Inside a robot's base, two cable couplings need a firm place where a fitter can push their plugs in from above by hand. The support hangs on the inner face of a 4 mm thick steel plate, on two M3 threads 24 mm apart, and goes in with that plate through a window 72 mm wide; the coupling bodies measure 22 × 10 and 16 × 12 mm, have latches for 1.5 mm sheet, reach 9 mm below the sheet's top and, with their plugs, 12 mm above it. The place is dry and enclosed, and 2,000 sets are built a year.

The couplings' latches settle the sheet at 1.5 mm, and one bend makes it stiff enough for plugs pushed in by hand. DC01 is laser-cut, bent once with a 1.5 mm inside radius, and zinc-plated.

The level part is 64 mm wide, which leaves 4 mm each side in the 72 mm window, and 31 mm deep. Its two cut-outs are 0.2 mm larger than the coupling bodies. They differ in shape, so the couplings can't change places. Both are centred 20 mm from the plate, which keeps plugs and fingers clear of the fixing screws.

The flange turns up 14 mm, with two 3.4 mm holes 9 mm above the underside, clear of the bend. The level part's free corners are rounded to 4 mm.

The part in build123d (millimetres):

```python
"""Coupling shelf."""

from typing import NamedTuple
from build123d import *

class Holes(NamedTuple):
    """Like holes, sunk into a face whose z points out of the metal. kind: drill, tap, ream or spot (flat bottom).
    relief: so much of a tapped hole's depth is drilled to clearance, which lets its screw stretch."""
    name: str
    face: Plane
    spots: list
    d: float
    depth: float
    kind: str = "drill"
    blind: bool = False
    relief: float = 0.0


DOWN = (0, 0, -1)


def under(z):
    return Plane((0, 0, z), x_dir=(1, 0, 0), z_dir=DOWN)


PITCH = {3: 0.5, 4: 0.7, 5: 0.8, 6: 1.0, 8: 1.25, 32: 1.5, 36: 1.5}
CLEAR = {3: 3.4, 4: 4.5, 5: 5.5, 6: 6.6}
PANEL_THICK = 4
SHELF_Y, SHELF_HALF, SHELF_DEEP, SHELF_HIGH, SHELF_THICK, SHELF_BEND = 27, 32, 31, 14, 1.5, 1.5  # SHELF_Y: height of the shelf's underside above the steel plate's own origin
SHELF_SCREWS = Holes("shelf screws", under(0), [(s * 12, -SHELF_Y - 9) for s in (1, -1)], 3, PANEL_THICK, "tap")
COUPLINGS = {"Motor": ((-17, 20), (19, 7)), "Control": ((18, 20), (13, 9))}  # place on the shelf, and tongue: neither plug enters the other's socket
COUPLING_WALL = 1.5


def oblong(face, x0, x1, y0, y1, corner=0.0):
    with BuildSketch(face) as plan:
        with Locations(((x0 + x1) / 2, (y0 + y1) / 2)):
            RectangleRounded(x1 - x0, y1 - y0, corner) if corner else Rectangle(x1 - x0, y1 - y0)
    return plan.sketch


def drilled_depth(holes):
    """How deep the drill's full diameter goes in a blind hole."""
    return holes.depth + {"tap": 2 * PITCH.get(holes.d, 0), "ream": 1}.get(holes.kind, 0)


def pilot_drill(holes):
    return holes.d - {"tap": PITCH.get(holes.d, 0), "ream": 0.2}.get(holes.kind, 0)


def sink(*tables, above=1.0):
    for holes in tables:
        low = (Align.CENTER, Align.CENTER, Align.MIN)
        depth = holes.depth + (0 if holes.blind else 0.3)
        with Locations(*seats(holes, -depth)):
            Cylinder(holes.d / 2, depth + max(above, 3 * (holes.kind == "spot")), align=low, mode=Mode.SUBTRACT)
        if holes.blind and holes.kind in ("tap", "ream"):
            with Locations(*seats(holes, -drilled_depth(holes))):
                Cylinder(pilot_drill(holes) / 2, drilled_depth(holes), align=low, mode=Mode.SUBTRACT)
        if holes.relief:
            with Locations(*seats(holes, -holes.relief)):
                Cylinder(CLEAR[holes.d] / 2, holes.relief + above, align=low, mode=Mode.SUBTRACT)


def seats(holes, lift=0.0):
    """Where the screws of these holes bear, lift above their face."""
    return [holes.face.location * Pos(x, y, lift) for x, y in holes.spots]


SHELF_HOLES = Holes("screws", Plane((0, SHELF_THICK, 0), x_dir=(1, 0, 0), z_dir=(0, 1, 0)), [(x, y + SHELF_Y) for x, y in SHELF_SCREWS.spots], CLEAR[3], SHELF_THICK)


def shelf_face(rear):
    """The level part from above, running on flat to y = rear."""
    with BuildSketch() as shelf:
        add(oblong(Plane.XY, -SHELF_HALF, SHELF_HALF, rear, SHELF_DEEP))
        fillet(shelf.vertices().group_by(Axis.Y)[-1], 4)
        for at, tongue in COUPLINGS.values():
            with Locations(at):
                Rectangle(*[size + 2 * COUPLING_WALL + 0.2 for size in tongue], mode=Mode.SUBTRACT)
    return shelf.sketch


bend = SHELF_BEND + SHELF_THICK
with BuildPart() as shelf:
    extrude(shelf_face(bend), SHELF_THICK)
    with BuildSketch(Plane.YZ):
        with BuildLine():
            RadiusArc((bend, 0), (0, bend), bend)
            Polyline((0, bend), (0, SHELF_HIGH), (SHELF_THICK, SHELF_HIGH), (SHELF_THICK, bend))
            RadiusArc((SHELF_THICK, bend), (bend, SHELF_THICK), -SHELF_BEND)
            Line((bend, SHELF_THICK), (bend, 0))
        make_face()
    extrude(amount=SHELF_HALF, both=True)
    sink(SHELF_HOLES)

result = shelf.part
```
